- One of four equal spokes, 90 degrees apart, that carry the rim of a jewellery stand's upper wheel. They are what gives the wheel its decorative look.
- Datum: the wheel's axis and the spokes' own plane.
- Hub: a 9.525 mm steel tube, reaching from 10 mm above the plane to 39 mm below it.
- Rim: 4.5 mm steel wire, its centreline at 112.75 mm radius and 1 mm below the plane.
- Nothing may stand above the rim's top, and the spokes must clear each other near the hub.
- Load on the wheel: 10 N spread round the rim, or 3 N on one hook, 120 mm from the axis.
- 80,000 a year, with no hand-fitting.

A straight spoke needs an end cut to fit the round hub. An S-scroll touches hub and rim with its side, so the ends stay free and a wire former makes it complete from arcs and straights.

The wire is 2.5 mm S355, level with the rim's top. The inner curl has a 14 mm radius. A 91 mm straight leads to an outer curl of 11 mm, which tightens to 8 mm.

Near the hub, a level tail would run into the next scroll. The tail therefore bends down by 28 degrees and passes underneath.

The far side of the inner curl is about 130 mm from a loaded hook. If one scroll took the 3 N alone, it would see 390 N mm / 1.53 mm³ = 254 MPa, under the wire's 355 MPa. The cut ends are chamfered by 0.3 mm, so that they don't catch chain.

The model, in CadQuery:

```python
"""Upper spoke."""

from math import cos, radians, sin, sqrt
import cadquery as cq

EDGE = 0.3
SLEEVE_D = 9.525
RING_WIRE, WIRE = 4.5, 2.5  # scrolls and hooks are of one wire
UPPER_RING_D = 230
INNER_R, INNER_CURL = 14, 190
OUTER_R, OUTER_CURL = 11, 160
END_R, END_CURL = 8, 100  # the outer curl tightens toward its end
TAIL_L, TAIL_R, TAIL_DIP = 9, 5, 28  # the same on both wheels
UPPER_RING_R = (UPPER_RING_D - RING_WIRE) / 2
SPOKE_RISE = (RING_WIRE - WIRE) / 2  # the scrolls lie flush with the ring's top


def polar(centre, r, angle):
    """The point at a distance and an angle in degrees from a centre."""
    return (centre[0] + r * cos(radians(angle)), centre[1] + r * sin(radians(angle)))


def spoke_straight(ring_r):
    """The straight between a curl that touches the sleeve and one that touches the ring."""
    inner = (SLEEVE_D + WIRE) / 2 + INNER_R
    outer = ring_r - sqrt(((RING_WIRE + WIRE) / 2) ** 2 - SPOKE_RISE**2) - OUTER_R
    past = radians(INNER_CURL - 180)
    return sqrt(outer**2 - (inner * cos(past) + INNER_R + OUTER_R) ** 2) + inner * sin(past)


def tail_path(hub):
    """The inner tail, which dips under the next scroll."""
    centre = (0, -TAIL_R)
    return (
        cq.Workplane("YZ", origin=hub)
        .moveTo(0, 0)
        .threePointArc(polar(centre, TAIL_R, 90 - TAIL_DIP / 2), polar(centre, TAIL_R, 90 - TAIL_DIP))
        .polarLine(TAIL_L, -TAIL_DIP)
    )


def scroll_path(hub, ring_r):
    """An S-scroll about the wheel's axis."""
    past = INNER_CURL - 180
    length = spoke_straight(ring_r)
    curl_c = (hub[0] + INNER_R, 0)
    curl_end = polar(curl_c, INNER_R, past)
    outer_c = polar(polar(curl_end, length, past + 90), OUTER_R, past)
    turn = past + 180 - OUTER_CURL  # where the outer curl tightens
    end_c = polar(outer_c, OUTER_R - END_R, turn)
    return (
        cq.Workplane("XY")
        .moveTo(hub[0], 0)
        .threePointArc(polar(curl_c, INNER_R, 180 + INNER_CURL / 2), curl_end)
        .polarLine(length, past + 90)
        .threePointArc(polar(outer_c, OUTER_R, turn + OUTER_CURL / 2), polar(outer_c, OUTER_R, turn))
        .threePointArc(polar(end_c, END_R, turn - END_CURL / 2), polar(end_c, END_R, turn - END_CURL))
    )


ring_r = UPPER_RING_R
hub = ((SLEEVE_D + WIRE) / 2, 0, 0)

tail = cq.Workplane("ZX", origin=hub).circle(WIRE / 2).sweep(tail_path(hub))
scroll = cq.Workplane("XZ", origin=hub).circle(WIRE / 2).sweep(scroll_path(hub, ring_r))

spoke = scroll.union(tail).faces("%PLANE").edges().chamfer(EDGE)

result = spoke
```
